Torque reaches each wheel through a loose 14 mm shaft with a 5 mm key, 16 mm long, and this part passes it on to the hub. Measure from the hub's outer face. The shaft ends 14 mm outside it; the key's middle is 4 mm outside. Within the hub the shaft is 16 mm thick, up to a shoulder 5.2 mm deep, and this part must keep it from sliding out. The hub has four M5 threads on a 66 mm circle and a 52 mm bore, in which the bearing's outer ring lies 10 mm deep with a 0.5 mm shim on it. That ring must be held. A fixed 25 mm spindle ends 6 mm deep and carries a 30 mm circlip; neither may be touched. The tyre's steel band, 100 mm inside, ends level with the hub face and must not creep off. A wall stands 17 mm outside the face. Peak torque is 32 N m, in both directions.

The key decides the material. At 7 mm radius 32 N m is 4.6 kN, and on about 11 × 2 mm of flank that is some 210 MPa, reversing. I would not ask that of aluminium, so the cap is turned from 42CrMo4 and blackened.

One chucking gives spigot, flange and bore, so they run true to each other. The spigot is 51.9 mm across and 9.5 mm long, and presses on the bearing through the shim. With exactly 0.5 mm of shim it would only fill the 10 mm, so the shim is picked at assembly to nip the ring by 0.05 to 0.15 mm. Inside it a 45 mm recess, 4.5 mm deep, clears the circlip and stays 1 mm off the spindle's end. Its floor is 0.2 mm from the shaft's shoulder, and so keeps the shaft in. The flange is 5 mm thick and 104 mm across, so its rim laps the tyre's band by 2 mm.

A 24 mm boss lengthens the bore to 19 mm, which holds the whole key, and ends 3 mm short of the wall. The keyway is broached. Four 5.5 mm holes take the screws.

The model, in CadQuery:

```python
"""Drive cap. Drives the hub; its spigot clamps the bearings' outer rings through a shim, and its rim keeps the tyre on its shoulder.
z runs outward along the axle, and the hub's outer face lies on z = 62."""

import cadquery as cq

CLEAR = {3: 3.4, 4: 4.5, 5: 5.5, 6: 6.6, 8: 9}
LEAD_IN = 0.5
SHAFT_D = 14
KEY_W = 5
KEYWAY_TO = SHAFT_D / 2 + 2.3
WHEEL_AT = (12, 62)
WHEEL_BEARING, BEARING_AT = (25, 52, 15), 22  # 6205
SEAT_END = BEARING_AT + 2 * WHEEL_BEARING[2]
CAP_SHIM = (42, 51.9, 0.5)  # picked so that the cap nips the outer rings by 0.05 to 0.15
CAP_START = SEAT_END + CAP_SHIM[2]
HUB_LIP = 44
HUB_FACE = WHEEL_AT[1]
CAP_D = 104
CAP_T = 5
CAP_BOSS = 24
CAP_END = 76
CAP_CIRCLE = 66
CAP_FLOOR = 57

CAP_OUTSIDE = [
    (CAP_SHIM[1] / 2 - LEAD_IN, CAP_START),
    (CAP_SHIM[1] / 2, CAP_START + LEAD_IN),
    (CAP_SHIM[1] / 2, HUB_FACE),
    (CAP_D / 2 - LEAD_IN, HUB_FACE),
    (CAP_D / 2, HUB_FACE + LEAD_IN),
    (CAP_D / 2, HUB_FACE + CAP_T - LEAD_IN),
    (CAP_D / 2 - LEAD_IN, HUB_FACE + CAP_T),
    (CAP_BOSS / 2 + 1, HUB_FACE + CAP_T),
    (CAP_BOSS / 2, HUB_FACE + CAP_T + 1),
    (CAP_BOSS / 2, CAP_END - 1),
    (CAP_BOSS / 2 - 1, CAP_END),
]
CAP_INSIDE = [
    (SHAFT_D / 2, CAP_END),
    (SHAFT_D / 2, CAP_FLOOR + LEAD_IN),
    (SHAFT_D / 2 + LEAD_IN, CAP_FLOOR),
    ((HUB_LIP + 1) / 2, CAP_FLOOR),
    ((HUB_LIP + 1) / 2, CAP_START),
]

keyway = (
    cq.Workplane("XY", origin=(0, 0, CAP_FLOOR))
    .center(KEYWAY_TO / 2, 0)
    .rect(KEYWAY_TO, KEY_W)
    .extrude(CAP_END - CAP_FLOOR)
)

bolt_holes = (
    cq.Workplane("XY", origin=(0, 0, HUB_FACE))
    .polarArray(CAP_CIRCLE / 2, 45, 360, 4)
    .circle(CLEAR[5] / 2)
    .extrude(CAP_T)
)

cap = (
    cq.Workplane("XZ")
    .polyline(CAP_OUTSIDE + CAP_INSIDE)
    .close()
    .revolve(360, (0, 0, 0), (0, 1, 0))
    .cut(keyway)
    .cut(bolt_holes)
)

result = cap
```
